Needed: the stiff support under a thin plastic tray that carries a portable ultrasound scanner. The tray lies directly on it.

Datum is midway between the two front pillars, y to the rear, in the plane of the support. Four pillars 30 mm across stand under it at x ±138, y 0 and 50.3. Each has an M6 thread, and a 3 mm dowel 10.5 mm to the right of it. The scanner has M4 threads at x -135 and 165, y 96 and 246, and is screwed from below. It weighs 6 kg with its plugs, centred at y 151. Its supply cable rises through a 22 mm grommet at x 0, y 51. Inside, the tray is 485 mm wide and reaches from y -24 to 315. Hands reach the edges from below. We build 60 a year.

The scanner hangs behind its pillars, so the plate works as a cantilever: 6 x 9.81 x 0.10 m = 5.9 Nm at the rear pair. I cut it by laser from 6 mm 5052-H32 aluminium, 430 x 314 mm. Less its holes, the section there has 2,240 mm³, so the stress is about 3 MPa.

Thickness follows from the screws. The tray needs a flat top, so the M6 heads are countersunk 3.6 mm deep, and 2.4 mm remains under them. Four 3.1 mm holes take the dowels and 4.5 mm holes the scanner's screws. The 22 mm cable hole lies between the rear pillars. A window of 200 x 160 mm behind it saves 0.5 kg where the bending is lower. The program draws the edges sharp; after cutting they are broken 0.3 mm on both faces for the hands.

The part in CadQuery (millimetres):

```python
"""Tray plate, drawn level; on the cart it rises 6 degrees to the rear, and the pillars' tops slope with it.
The brief's datum lies at x 0, y 194.25 here, and the plate reaches from z 998.3 to 1004.3."""

import math
import cadquery as cq

RAIL_X = 138
TRAY_Y = (165, 515)
TRAY_Z = 1007
TRAY_WALL = 2.7
TRAY_TILT = 6
TRAY_PLATE = (430, 314, 6)
TRAY_PILLARS_Y = (195, 245)
PILLAR_DOWEL = (3, 12)
PILLAR_DOWEL_X = 10.5
TRAY_MID = sum(TRAY_Y) / 2
SCANNER_X = 15
SCANNER_FEET = (150, 75)
SCANNER_FEET_Y = 365
CLEAR = {2: 2.4, 2.5: 2.9, 3: 3.4, 4: 4.5, 5: 5.5, 6: 6.6, 8: 9, 12: 13.5}
SINK, SUNK = 2.24, 0.2  # a countersunk head's width over its thread, and how far it lies under the face


def cos(degrees):
    return math.cos(math.radians(degrees))


def tan(degrees):
    return math.tan(math.radians(degrees))


def four(x, y, at=(0, 0)):
    """Places at the corners of a rectangle."""
    return [(at[0] + u, at[1] + v) for u in (-x, x) for v in (-y, y)]


TRAY_UNDER = TRAY_Z - TRAY_WALL


def tray_screw_places():
    """Over the pillars, in the tray's own frame."""
    return [
        (side * RAIL_X, TRAY_Y[0] + (y - TRAY_Y[0]) / cos(TRAY_TILT) - (TRAY_WALL + TRAY_PLATE[2]) * tan(TRAY_TILT))
        for y in TRAY_PILLARS_Y
        for side in (-1, 1)
    ]


def tray_dowel_places():
    return [(x + PILLAR_DOWEL_X, y) for x, y in tray_screw_places()]


def scanner_places():
    return four(*SCANNER_FEET, (SCANNER_X, SCANNER_FEET_Y))


def rounded_plate(length, width, y):
    return (
        cq.Workplane("XY", origin=(0, y, TRAY_UNDER - TRAY_PLATE[2]))
        .rect(length, width)
        .extrude(TRAY_PLATE[2])
        .edges("|Z")
        .fillet(20)
    )


result = (
    rounded_plate(*TRAY_PLATE[:2], TRAY_MID)
    .cut(rounded_plate(200, 160, TRAY_MID + 40))
    .faces(">Z")
    .workplane(origin=(0, 0, TRAY_UNDER))
    .pushPoints([(0, TRAY_PILLARS_Y[1])])
    .hole(22)
    .pushPoints(tray_screw_places())
    .cskHole(CLEAR[6], SINK * 6 + 2 * SUNK, 90)
    .pushPoints(scanner_places())
    .hole(CLEAR[4])
    .pushPoints(tray_dowel_places())
    .hole(PILLAR_DOWEL[0] + 0.1)
)
```
